The front end of a tunnel robot's sealed body closes a sheet tray and carries the devices that look ahead and down. From the tray's underside and the pan axis of the camera head below it (x across, y rearward, z up), the tray starts at y = -212, is 318 mm wide inside with a 2 mm floor, and has M3 clearance holes in its sides at y = -195, z = 13 and 62; a foam gasket closes the top at z = 102, and the body's plan is 330 mm wide with an R370 front at y = -293 and R40 corners, and the bumper above reaches 8 mm past it all round. A range finder is screwed on at x = ±48, y = -280, z = 54, behind an 84 × 42 × 2 mm window, and five 22 mm panel devices face down and 17° forward at (-119, -234), (-70, -236), (-24, -238), (46, -238) and (119, -234). Hosing and dust; 40 a year.

A curved front, a sloping chin, a window frame and side lugs in one piece would need a complicated mould, which 40 a year doesn't justify. Sintered PA12 gives all of it without tooling; painted, it matches the body.

The wall is 3 mm, and the front stays 0.5 mm inside the body's plan, 8.5 mm behind the bumper's edge. The chin slopes at 17°, so each 22.3 mm hole is square to its surface and the devices' nuts bear flat.

The window drops into a pocket with 0.2 mm of play a side and is bonded to a 4 mm ledge. The same frame takes the range finder in two threaded inserts, which keeps its lenses in line with the window.

At the open end a tongue reaches 4.6 mm into the tray, with a 0.4 mm gap for sealant. Four lugs behind it hold M3 inserts for the screws through the tray's sides.

CAD program (CadQuery, mm):

```python
"""Nose."""

import math
import cadquery as cq

SHEET, BEND_R = 2, 2  # bent aluminium parts
SHELL_WALL = 3  # plastic covers
SEAL_GAP = 2
RAIL_Z = 450
DECK_TOP, DECK_T = RAIL_Z - 100, 6
BODY_Z, BODY_HALF, NOSE_Y, SEAM_Y = DECK_TOP - 110, 165, -293, -212
BODY_H = DECK_TOP - DECK_T - BODY_Z
NOSE_R, CORNER_R, CHIN_ANGLE = 370, 40, 17
SKIN_IN = 0.5
SHELL_H = BODY_H - SEAL_GAP
TRAY_HALF = BODY_HALF - SHEET - SEAL_GAP
NOSE_SCREWS = [(-195, 13), (-195, 62)]
INSERT_HOLE, INSERT_L = 4, 5
SEAM_GAP = 0.4
NOSE_RIM = 4
TONGUE_L = 5
WINDOW, WINDOW_UP, WINDOW_Y, WINDOW_LEDGE = (84, 42, 2), 54, -288, 4
FINDER_Y, FINDER_SPAN = -280, 96  # range finder behind the window
BIG_HOLE = 22.3
CHIN_HOLES = [(-119, -234), (-70, -236), (-24, -238), (46, -238), (119, -234)]
GLASS_PLAY = 0.4

TAIL_HALF = TRAY_HALF - SHEET
TAIL_HIGH = SHELL_H - SHEET - BEND_R
SLOPE = math.radians(CHIN_ANGLE)
CHIN = cq.Plane((0, SEAM_Y, 0), (1, 0, 0), (0, -math.sin(SLOPE), -math.cos(SLOPE)))
NOSE_END = SEAM_Y - SEAM_GAP
TONGUE_IN, TONGUE_UP = TAIL_HALF - SEAM_GAP - SHELL_WALL, SHEET + SEAM_GAP + SHELL_WALL


def body_plan(grow=0, end=NOSE_END):
    """The front of the body seen from above, grown by so much, back to y = end."""
    half, radius = BODY_HALF + grow, NOSE_R + grow
    middle_y = NOSE_Y + NOSE_R
    # centre of the corner arc, seen from the centre of the nose arc
    dx, reach = BODY_HALF - CORNER_R, NOSE_R - CORNER_R
    dy = -math.sqrt(reach**2 - dx**2)
    x, y = dx * radius / reach, middle_y + dy * radius / reach
    return (
        cq.Workplane("XY")
        .moveTo(half, end)
        .lineTo(half, middle_y + dy)
        .tangentArcPoint((x, y), relative=False)
        .threePointArc((0, middle_y - radius), (-x, y))
        .tangentArcPoint((-half, middle_y + dy), relative=False)
        .lineTo(-half, end)
        .close()
    )


def below_chin(inset=0):
    """All that lies outside the sloping chin."""
    return cq.Workplane(CHIN).workplane(offset=-inset).rect(800, 800).extrude(200)


def trough(half, low, high, back, length, radius):
    """A block that reaches forward from y = back, with its lower edges rounded."""
    return (
        cq.Workplane("XZ", origin=(0, back, 0))
        .center(0, (low + high) / 2)
        .rect(2 * half, high - low)
        .extrude(length)
        .edges("|Y and <Z")
        .fillet(radius)
    )


def pane(wide, high, radius, depth):
    """A rounded window block that reaches forward from the window plane."""
    return (
        cq.Workplane("XZ", origin=(0, WINDOW_Y, WINDOW_UP))
        .rect(wide, high)
        .extrude(depth)
        .edges("|Y")
        .fillet(radius)
    )


def nose_shell(chin_holes):
    wide, high, thick = WINDOW
    nose = (
        body_plan(-SKIN_IN)
        .extrude(SHELL_H)
        .cut(below_chin())
        .faces("<Z")
        .edges("not >Y")
        .fillet(SHELL_WALL)
    )
    tongue_end = NOSE_END + TONGUE_L
    nose = nose.union(
        trough(TONGUE_IN + SHELL_WALL, TONGUE_UP - SHELL_WALL, TAIL_HIGH, tongue_end, TONGUE_L, SHELL_WALL + 1)
    )

    # leaves a rim round the open end
    cavity = (
        body_plan(-SKIN_IN - SHELL_WALL, NOSE_END - NOSE_RIM)
        .extrude(BODY_H)
        .cut(below_chin(SHELL_WALL))
    )
    nose = nose.cut(cavity).cut(
        trough(TONGUE_IN, TONGUE_UP, BODY_H, tongue_end, TONGUE_L + NOSE_RIM, 1)
    )

    # frame behind the window
    frame = (
        cq.Workplane("XY")
        .box(FINDER_SPAN + 12, 20, high + 8)
        .translate((0, FINDER_Y - 10, WINDOW_UP))
        .intersect(body_plan(-SKIN_IN - 1).extrude(BODY_H))
    )
    finder_holes = (
        cq.Workplane("XZ", origin=(0, FINDER_Y, WINDOW_UP))
        .pushPoints([(FINDER_SPAN / 2, 0), (-FINDER_SPAN / 2, 0)])
        .circle(INSERT_HOLE / 2)
        .extrude(INSERT_L + 1)
    )
    nose = (
        nose.union(frame)
        .cut(pane(wide + GLASS_PLAY, high + GLASS_PLAY, thick, 10))
        .cut(pane(wide - 2 * WINDOW_LEDGE, high - 2 * WINDOW_LEDGE, thick, -10))
        .cut(finder_holes)
    )

    for s in (1, -1):  # lugs that reach into the tray
        for y, up in NOSE_SCREWS:
            lug = (
                cq.Workplane("XY")
                .box(8, y - SEAM_Y + 16, 14)
                .translate((s * (TAIL_HALF - 4), (SEAM_Y + y) / 2, up + 1))
            )
            root = (
                cq.Workplane("XY")
                .box(12, 8, 14)
                .translate((s * (TAIL_HALF - 2), SEAM_Y - 4 - SEAM_GAP, up + 1))
            )
            nose = nose.union(lug).union(root)
        nose = nose.cut(
            cq.Workplane("YZ", origin=(s * TAIL_HALF, 0, 0))
            .pushPoints(NOSE_SCREWS)
            .circle(INSERT_HOLE / 2)
            .extrude(-8 * s)
        )

    return nose.cut(
        cq.Workplane(CHIN)
        .pushPoints([(x, (SEAM_Y - y) / math.cos(SLOPE)) for x, y in chin_holes])
        .circle(BIG_HOLE / 2)
        .extrude(-SHELL_WALL)
    )


result = nose_shell(CHIN_HOLES)
```
